This piece lifts 3.5 mm balls out of a screw's groove and turns them into a return bore, or the reverse when the screw reverses. Two go in each ball nut, one turned over at the far end, so 6,000 a year.

Take the screw axis as Z. Ball centres run at 10.1 mm radius on a right-hand 20 mm lead, and leave the track at (10.1, 0, 17.35), heading toward +y at 17.5 degrees upward. The return bore, 4 mm, runs down from z = 14 at (10.1, 11.1). The screw is 19 mm outside and 16.7 mm at the root.

The steel pocket is a round-ended slot, x 7 to 12, y -1.5 to 14, floor at z = 14 with 0.5 mm corners. A retaining ring closes it at z = 22.8. A slit crosses the pocket at y = 0 and may close by 0.2 mm. Balls pass at about 1.5 m/s, in grease, at 5 to 70 °C.

Balls slide through here at speed in both directions, so I want a low-friction plastic and a smooth path. Acetal, injection moulded, gives both.

The 3.8 mm channel starts on the track's tangent and bends on a 3.5 mm centre-line radius into the bore. It widens to 4.2 mm at the joint, so a ball coming out of the 4 mm bore meets no step. The whole channel is open toward the pocket's outer wall. The steel closes it, and the mould core pulls straight out.

A tongue follows the screw's groove with 0.25 mm clearance and lifts the ball on a 45 degree ramp. Its tip is 1.2 mm wide, because a feather edge would neither fill nor last.

The block is 0.04 mm oversize on each side, so it sits tight in the pocket, and 8.8 mm high, level with the ring. Its nose stops 0.21 mm short of the pocket's end, which leaves the slit free to close.

The part in build123d (millimetres):

```python
"""Deflector."""

from math import acos, atan, degrees, pi, radians, sin, tan
from build123d import *

LEAD = 20
SCREW_D, ROOT_D, BALL_D = 19, 16.7, 3.5
TRACK_R = (ROOT_D + BALL_D) / 2
LEAD_ANGLE = degrees(atan(LEAD / (2 * pi * TRACK_R)))
LENGTH = 57
RETURN_R = 15
CHANNEL_D = 3.8
BEND_R = 3.5
FUNNEL_D = 4.2
FUNNEL_L = 1.5
RETURN_ANGLE = degrees(acos(TRACK_R / RETURN_R))
RETURN_Y = RETURN_R * sin(radians(RETURN_ANGLE))
EXIT_Z = LEAD * (1 - RETURN_ANGLE / 360)
POCKET_W, POCKET_END = 5, 14
POCKET_START = -1.5  # the pocket reaches across the slit, so that no fin of steel stands between them
POCKET_X = TRACK_R + CHANNEL_D / 2 - POCKET_W / 2
POCKET_Z, POCKET_R = 14, 0.5
DEFLECTOR_TIGHT, SCREW_GAP = 0.04, 0.25  # a side between the pocket's walls, and clear of the screw
NOSE_GAP = 0.25  # lets the slit close without pinching the deflector
THROAT_W, TONGUE_W, TONGUE_ASIDE, TONGUE_RAMP = 3.2, 1.2, 0.2, 45
TONGUE_TIP, TONGUE_ROOT = 4.4, 5.2  # from the exit, along the channel's floor
RECESS_Z = 22.8
EXIT = Plane(Pos(TRACK_R, 0, EXIT_Z) * Rot(LEAD_ANGLE - 90, 0, 0))  # square to the raceway's upper end
OUTWARD = (Align.MIN, Align.CENTER, Align.CENTER)


def return_path():
    """The balls' centre line from the raceway's upper end to the middle of the return bore."""
    corner_z = EXIT_Z + RETURN_Y * tan(radians(LEAD_ANGLE))
    with BuildLine() as path:
        FilletPolyline(EXIT.origin, (TRACK_R, RETURN_Y, corner_z), (TRACK_R, RETURN_Y, 0), radius=BEND_R)
    return path.wire()


def pocket_outline(tight=0, start=POCKET_START):
    with BuildSketch() as outline:
        with Locations((POCKET_X, (start + POCKET_END) / 2)):
            SlotOverall(POCKET_END - start + 2 * tight, POCKET_W + 2 * tight, rotation=90)
    return outline.sketch


def pocket_block(top, tight=0, start=POCKET_START):
    with BuildPart() as block:
        with BuildSketch(Plane.XY.offset(POCKET_Z)):
            add(pocket_outline(tight, start))
        extrude(amount=top - POCKET_Z)
        fillet(block.edges().group_by(Axis.Z)[0], POCKET_R + 2 * tight)
    return block.part


def channel_section(d):
    with BuildSketch() as section:
        Circle(d / 2)
        Rectangle(CHANNEL_D, d, align=OUTWARD[:2])
    return section.sketch


def ball_channel():
    """The deflector's hollows, all open toward the pocket's outer wall."""
    floor = Plane(EXIT * Pos(-CHANNEL_D / 2, -TONGUE_ASIDE) * Rot(0, 90, 90))  # y runs along the channel, z outward
    ramp = floor.z_dir + floor.y_dir * tan(radians(TONGUE_RAMP))
    with BuildPart() as channel:
        with BuildSketch(EXIT) as section:
            add(channel_section(CHANNEL_D))
        sweep(path=return_path())
        extrude(section.sketch, amount=-CHANNEL_D)
        for z, d in ((POCKET_Z, FUNNEL_D), (POCKET_Z + FUNNEL_L, CHANNEL_D)):
            with BuildSketch(Plane((TRACK_R, RETURN_Y, z))):
                add(channel_section(d))
        loft()
        # The throat leaves the tongue a ramp at its tip, and a land along both sides
        with BuildSketch(floor):
            side = [(THROAT_W / 2, -LEAD), (THROAT_W / 2, TONGUE_ROOT), (TONGUE_W / 2, TONGUE_TIP)]
            Polygon(*side, *[(-x, y) for x, y in reversed(side)], align=None)
        extrude(amount=CHANNEL_D / 2 * ramp.length, dir=ramp, both=True)
    return channel.part


# Its tongue reaches into the screw's groove and lifts the balls into the channel
block, channel = pocket_block(RECESS_Z, DEFLECTOR_TIGHT, POCKET_START + NOSE_GAP), ball_channel()
with BuildPart() as tongue:
    with BuildSketch(EXIT):
        Circle(BALL_D / 2 - SCREW_GAP)
    sweep(path=Edge.make_helix(LEAD, LEAD / 4, TRACK_R, (0, 0, EXIT_Z)), is_frenet=True)
with BuildPart() as screw_room:
    Cylinder(SCREW_D / 2 + SCREW_GAP, LENGTH)
    add(tongue, mode=Mode.SUBTRACT)
with BuildPart() as deflector:
    add(block)
    add(screw_room, mode=Mode.SUBTRACT)
    add(channel, mode=Mode.SUBTRACT)

result = deflector.part
```
